One hand-turned part closes a vessel clamp. It passes through a 6 mm stainless yoke with an 8.5 mm hole, crosses a 10 mm gap and runs in an M8 x 1.25 thread through a 12 mm stainless post. Turning it pulls the yoke toward the post with about 250 N; four turns back must free the yoke by 5 mm, and there a 0.7 mm E-clip for a 6 mm groove, behind the post, has to stop it from coming out. The clamp must not work loose by itself. Fingers, often gloved, reach it between two jaws 46 mm apart, and water and ethanol get on it. 300 a year.

A hand screw that runs in stainless steel shouldn't be stainless too, because the threads can seize. I take free-cutting brass C360 and chrome plate it against ethanol and wear. The wing is milled on a sawn slug and then serves as the grip while the shank is turned and threaded.

The wing is 30 mm across, 10 thick and 14 deep, and swings between the jaws with 8 mm to spare on each side. At 250 N the screw needs roughly 0.2 x 8 mm x 250 N = 0.4 N m, or 13 N at each end of the wing.

A pitch of 1.25 mm gives a lead angle of 3.2°, far below the friction angle, so the thread holds itself. The thinnest loaded section is the 6.2 mm relief under the wing, at 8 MPa.

The clip's groove starts 33 mm under the head: 6 + 10 + 12 for yoke, gap and post, and 5 for the four turns. The shank ends at 36 mm.

The model, in CadQuery:

```python
"""Wing screw."""

import cadquery as cq

YOKE = (76, 31, 6)
YOKE_GAP = 10
POST = (45, 12, 127)
WING = (30, 10, 14)
WING_PITCH = 1.25
WING_L = 36
WING_END = [(3.1, -WING_L), (4, 0.9 - WING_L), (4, -2), (3.1, -2), (3.1, 0)]  # M8
WING_TURNS, CLIP_D, CLIP_T = 4, 6, 0.7  # an E-clip behind the post stops the wing screw
CLIP_Z = -YOKE[2] - YOKE_GAP - POST[1] - WING_TURNS * WING_PITCH

wing_blank = (
    cq.Workplane("XZ")
    .polyline([(0, -WING_L), *WING_END, (WING[0] / 2, 0), (WING[0] / 2, WING[2]), (0, WING[2])])
    .close()
    .revolve(360, (0, 0), (0, 1))
)

clip_groove = (
    cq.Workplane("XY", origin=(0, 0, CLIP_Z - CLIP_T - 0.05))
    .circle(10 / 2)
    .circle(CLIP_D / 2)
    .extrude(CLIP_T + 0.05)
)

wing_sides = (
    cq.Workplane("XY")
    .rarray(WING[1] + WING[0], 1, 2, 1)
    .rect(WING[0], WING[0])
    .extrude(WING[2])
)

result = wing_blank.cut(clip_groove).cut(wing_sides)
```
